This shaft takes the torque of a tractor's traction motor into the first gear stage. Lengths run from the motor's face into the gear case.

- Motor: hollow shaft with an involute spline, module 1, 27 teeth, 20°, usable from -36 to -4 mm. It can carry torque only, no side force.
- Mating wheel: spur, module 2.5, 103 teeth, 20°, face from 47 to 87 mm, 151.25 mm from this shaft's axis.
- Bearings: two tapered rollers 32006 (30 × 55 × 17 mm), at 16 to 33 and 121 to 138 mm, pressing toward each other. The first must pass over the motor's end of the shaft.
- Torque 116 N m rated and 390 N m peak, up to 4,670 rpm, both directions.
- Splashed with gear oil.
- Yearly: 60.

The centre distance and the wheel leave 18 teeth. Their root circle is only 38.75 mm, so I cut them on the shaft itself instead of fitting a separate gear. The teeth run from 45 to 89 mm, 2 mm past the wheel on each side, which forgives axial scatter.

Peak torque puts 17.3 kN on the teeth, 18.4 kN with the radial part. The bearings' load centres lie about 95 mm apart, so the shaft bends with 18.4 × 37.5 × 57.5 / 95 = 419 N m, or about 75 MPa. Between the bearings it is 38 mm thick, and its ends are their shoulders.

The spline's outside is 29 mm, so the 30 mm bearing ring slips over it. Behind it the neck is 24 mm: 144 MPa of shear at peak.

The steel is 16MnCr5: turned, both sets of teeth hobbed, then case-hardened for wear. The bearing seats are ground last, to 30 m5: 0.008 to 0.017 mm over size for a press fit. The ring's bore may be 0.012 mm under size, so the grip is 0.03 mm at most; the program draws the seats with that grip, at 30.03 mm, which is not the size to grind.

The part in build123d (millimetres):

```python
"""Motor pinion. It is cut on its shaft, between two bearings: full pull bends it with 75 MPa and opens the face by 0.004; the spline passes only torque.

z runs into the gear case, and its zero lies 115 past the motor's face."""

import math
from build123d import *

RIGHT, LEFT = SIDES = (-1, 1)
UP = (0, 0, 1)
CASE_HALF = 115
FIRST_STAGE = (2.5, 18, 103)
BACKLASH = 0.2
MOTOR_SPLINE = (1, 27)
FIRST_FACE = (-68, -28)
BEARING_V = 82
PINION_Z, PINION_SPLINE_Z = (FIRST_FACE[0] - 2, FIRST_FACE[1] + 2), (-CASE_HALF - 36, -CASE_HALF - 4)
PINION_BEARING_V = 6
SMALL_BEARING = (30, 55, 17)
CONE_GRIP = 0.03
HERE = Location()


def tan(degrees):
    return math.tan(math.radians(degrees))


def polar(radius, degrees):
    return radius * math.cos(math.radians(degrees)), radius * math.sin(math.radians(degrees))


def ring_of(corners):
    """A closed wire through (point, radius) corners."""
    ends, edges = [], []
    for k, (point, radius) in enumerate(corners):
        back, on = (corners[k - 1][0] - point).normalized(), (corners[(k + 1) % len(corners)][0] - point).normalized()
        half = math.radians(back.get_angle(on)) / 2
        run = radius / math.tan(half)
        ends.append((point + back * run, point + on * run))
        if radius:
            edges.append(Edge.make_three_point_arc(ends[-1][0], point + (back + on).normalized() * (radius / math.sin(half) - radius), ends[-1][1]))
    edges += [Edge.make_line(ends[k - 1][1], ends[k][0]) for k in range(len(ends)) if (ends[k - 1][1] - ends[k][0]).length > 1e-6]
    return Wire(edges)


def facing(face, way):
    return face if face.normal_at().dot(Vector(way)) > 0 else -face


def sketch(corners, plane=Plane.XY):
    """A face from its corners (u, v); a third number rounds the corner."""
    return facing(Face(ring_of([(plane.from_local_coords((u, v, 0)), r[0] if r else 0) for u, v, *r in corners])), plane.z_dir)


def spin(profile, at=HERE, mode=Mode.ADD):
    """Revolves corners (radius, z) about the z axis of at."""
    frame = Plane(at)
    revolve(sketch(profile, Plane(frame.origin, x_dir=frame.x_dir, z_dir=-frame.y_dir)), Axis(frame.origin, frame.z_dir), mode=mode)


def turned(outside, inside=(), edge=0.5, at=HERE):
    """A lathe profile from steps (diameter, from z, to z), with the ends chamfered."""
    def flank(steps, way):
        points = [(d / 2, z) for d, *span in steps for z in span]
        (r0, z0), (r1, z1) = points[0], points[-1]
        return [(r0 + way * edge, z0), (r0, z0 + edge), *points[1:-1], (r1, z1 - edge), (r1 + way * edge, z1)] if edge else points

    axis = [(0, outside[0][1]), (0, outside[-1][2])]
    spin(flank(outside, -1) + (flank(inside, 1) if inside else axis)[::-1], at)


def teeth(module, count, z, backlash=BACKLASH, grow=0):
    """The sketch of a 20 degree involute gear with a tooth on +x; the root has the hob's rounding."""
    pitch, depth, angle = module * count / 2, 1.25 * module - grow, math.radians(20)
    base, root, tip = pitch * math.cos(angle), pitch - depth, pitch + module + grow
    low, tooth = math.hypot(base, max(pitch * math.sin(angle) - depth / math.sin(angle), 0)), (math.pi * module / 2 - backlash + 2 * grow) / (2 * pitch)

    def flank(radius, middle, way):
        pressure, roll = math.acos(min(base / radius, 1)), math.sqrt(radius ** 2 - root ** 2) / pitch
        half = tooth + (tan(20) - angle - math.tan(pressure) + pressure if radius >= low else depth * tan(20) / pitch + roll - math.atan(pitch * roll / root))
        return Vector(*polar(radius, middle + way * math.degrees(half)), z)

    edges = []
    for k in range(count):
        middle, following = k * 360 / count, (k + 1) * 360 / count
        edges += [Edge.make_three_point_arc(*[flank(r, middle, way) for r in (a, (a + b) / 2, b)]) for way in SIDES for a, b in ((root, low), (low, tip))]
        edges += [Edge.make_line(flank(tip, middle, -1), flank(tip, middle, 1)), Edge.make_line(flank(root, middle, 1), flank(root, following, -1))]
    return facing(Face(Wire(edges)), UP)


PINION_JOURNALS = [(SMALL_BEARING[0] + CONE_GRIP, z, z + SMALL_BEARING[2]) for z in (-BEARING_V - SMALL_BEARING[2], PINION_BEARING_V)]
PINION_STEPS = [(24, PINION_SPLINE_Z[0], PINION_JOURNALS[0][1]), PINION_JOURNALS[0], (38, -BEARING_V, PINION_BEARING_V), PINION_JOURNALS[1]]
SPLINE_PLAY = 0.1

with BuildPart() as pinion:
    turned(PINION_STEPS, edge=1)
    extrude(teeth(*FIRST_STAGE[:2], PINION_Z[0]), PINION_Z[1] - PINION_Z[0])
    extrude(teeth(*MOTOR_SPLINE, PINION_SPLINE_Z[0], SPLINE_PLAY), PINION_SPLINE_Z[1] - PINION_SPLINE_Z[0])

result = pinion.part
```
